Two upright plates clasp a toy robot's motor, 8.0 mm thick, and carry its body. Draw one shape for both sides; 400,000 a year, put together by hand without tools.

Datum (0, 0), y back, z up, mm. The motor's drive wire whirls within 2.1 of (1.2, 0). Its 1.5 winding stem sits at (9, 0), with a 5.5 knob already fitted. The motor's back, from y 11.6 and below z 6.6, stays visible.

All neighbours are 0.8 sheet:
- upright cross plate at y 0, from above, meeting yours at z 26.7
- level plate at z -7.8, from the front, meeting at y -4
- level strips through you at z 7.8 (y -1.5 to 3.3) and z 17 (y 0.3 to 6.3)
- sloping strip from (1.0, 11.2) to (-2.8, 15.4)
- front cover at y -9.8, notched z -2.3 to 24.8, with a badge over it, z 2.3 to 19.4
- back cover at y 15.2, notched z 11.5 to 19.2

Hand assembly without tools means that every joint must hold by itself. I die-cut the plate from 0.8 mm polypropylene, which springs back after each fitting. The two open slots narrow to 0.7 mm and bite the cross plates. The three closed slots are 0.9 mm wide in the middle, so a strip enters easily, and narrow to 0.7 mm at both ends.

The knob is already on the stem, so the plate has a keyhole. A 5.8 mm round hole passes the knob, then the plate slides 8.2 mm and the stem comes to rest in a 1.9 mm slot. The same round hole clears the whirling drive wire.

Two tabs at the front and one at the back carry barbs 0.4 mm high. Those for the covers stand one sheet away from the edge, those for the badge two sheets. A step at the lower rear leaves the motor's back in view. There is also a spare 3.5 mm hole. Since the outline works from either face, one shape serves both sides.

CAD program (build123d, mm):

```python
"""Side plate, drawn flat: X is the brief's y, Y is its z, and Z runs through the sheet from its middle."""

from math import atan2, degrees, hypot
from build123d import *

SHEET = 0.8
GRIP = 0.7  # fixed slots narrow to a throat that bites the sheet
SLACK = 0.1  # room round what only passes through
LEAD_IN, THROAT_LONG = 0.3, 1.2
BARB = 0.4
CASE_FRONT = -9.8
CASE_TOP = 7.4
STEM, CRANK = (9.0, 0.0), (1.2, 0.0)
SIDE_TOP, SIDE_TOP_REAR, SIDE_BACK = 30.0, 12.2, 15.2
MOTOR_BAY = (11.6, 6.6)  # corner of the step that bares the motor's back
SIDE_BOTTOM, SIDE_BOTTOM_FRONT, BOTTOM_STEP = -10.3, -9.5, (5.2, -7.7)
UPPER_TAB, LOWER_TAB, FRONT_TAB_END = (19.4, 24.8), (-2.3, 2.3), -12.2
BACK_TAB, BACK_TAB_END = (11.5, 19.2), 17.2
KNOB_HOLE, KNOB_HOLE_D, STEM_SLOT = (0.8, 0.1), 5.8, 1.9
SPARE_HOLE, SPARE_HOLE_D = (-1.6, -4.8), 3.5
BACK_TOP = 26.8
CRADLE_Z = CASE_TOP + SHEET / 2
CRADLE_TAB = (-1.5, 3.3)
GUIDE = (3.3, 17.0)
GUIDE_WIDE = 6.0
REST, REST_TILT, REST_EDGES = (-1.3, 13.7), 132, (-3.4, 2.3)
HIP_Z = -CASE_TOP - SHEET / 2
HIP_LAP = -4.0
SHOULDER_LAP = 26.7


def bearing(a, b):
    """Direction from a to b."""
    return degrees(atan2(b[1] - a[1], b[0] - a[0]))


def whole(half):
    """A symmetric outline from its half."""
    return [p for p in half if p[0]] + [(-p[0], *p[1:]) for p in reversed(half) if p[0]]


def rounded(corners):
    """A face from corners, each with its radius."""
    with BuildSketch() as sketch:
        with BuildLine():
            Polyline(*[c[:2] for c in corners], close=True)
        make_face()
        for u, v, radius in [c for c in corners if len(c) == 3]:
            fillet(sketch.vertices().sort_by_distance((u, v, 0))[0], radius)
    face = sketch.face()
    return face if face.normal_at().Z > 0 else -face


def slit(mouth, root, throat=GRIP):
    """A slot from an edge to its root, with a flared mouth."""
    deep, half = hypot(root[0] - mouth[0], root[1] - mouth[1]), throat / 2
    flared = [(half + LEAD_IN, -1), (half + LEAD_IN, 0), (half, 2 * LEAD_IN), (max(throat, SHEET) / 2, deep)]
    return Location(mouth, bearing(mouth, root) - 90) * rounded(whole(flared))


def mortise(at, edges, tilt=0):
    """A closed slot for a plate with these edges: its rounded nose enters the free middle, and wedges into a throat at each end."""
    low, high, free = edges[0] - SLACK, edges[1] + SLACK, SHEET + SLACK
    return Location(at, tilt - 90) * rounded(whole([(GRIP / 2, low), (free / 2, low + THROAT_LONG), (free / 2, high - THROAT_LONG), (GRIP / 2, high)]))


def barbed_tab(edge, end, low, high, low_grip, high_grip):
    """A tab on an upright edge, with a barb behind the sheets that lie on each side of it."""
    way = 1 if end > edge else -1
    below, above = edge + way * low_grip, edge + way * high_grip
    return rounded([(edge - way, low), (below, low), (below, low - BARB), (end, low, 0.5),
                    (end, high, 0.5), (above, high + BARB), (above, high), (edge - way, high)])


corners = [(CASE_FRONT, SIDE_BOTTOM_FRONT), (HIP_LAP, SIDE_BOTTOM), (BOTTOM_STEP[0], SIDE_BOTTOM), BOTTOM_STEP, (MOTOR_BAY[0], BOTTOM_STEP[1]), MOTOR_BAY,
           (SIDE_BACK, MOTOR_BAY[1]), (SIDE_BACK, BACK_TOP), (SIDE_TOP_REAR, BACK_TOP), (SIDE_TOP_REAR, SIDE_TOP), (CASE_FRONT, SIDE_TOP)]
with BuildPart() as plate:
    with BuildSketch():
        add(rounded([(*corner, 0.4) for corner in corners]))
        add(barbed_tab(CASE_FRONT, FRONT_TAB_END, *UPPER_TAB, 2 * SHEET, SHEET))
        add(barbed_tab(CASE_FRONT, FRONT_TAB_END, *LOWER_TAB, SHEET, 2 * SHEET))
        add(barbed_tab(SIDE_BACK, BACK_TAB_END, *BACK_TAB, SHEET, SHEET))
        add(slit((0, SIDE_TOP), (0, SHOULDER_LAP)), mode=Mode.SUBTRACT)
        add(slit((CASE_FRONT, HIP_Z), (HIP_LAP, HIP_Z)), mode=Mode.SUBTRACT)
        # Keyhole: the knob passes the round end, and the stem slides back into the slot
        with Locations(KNOB_HOLE):
            Circle(KNOB_HOLE_D / 2, mode=Mode.SUBTRACT)
        SlotCenterPoint(((CRANK[0] + STEM[0]) / 2, 0), STEM, STEM_SLOT, mode=Mode.SUBTRACT)
        with Locations(SPARE_HOLE):
            Circle(SPARE_HOLE_D / 2, mode=Mode.SUBTRACT)
        # Mortises for cradle, leg guide and arm rest
        add(mortise((0, CRADLE_Z), CRADLE_TAB), mode=Mode.SUBTRACT)
        add(mortise(GUIDE, (-GUIDE_WIDE / 2, GUIDE_WIDE / 2)), mode=Mode.SUBTRACT)
        add(mortise(REST, REST_EDGES, REST_TILT), mode=Mode.SUBTRACT)
    extrude(amount=SHEET / 2, both=True)

result = plate.part
```
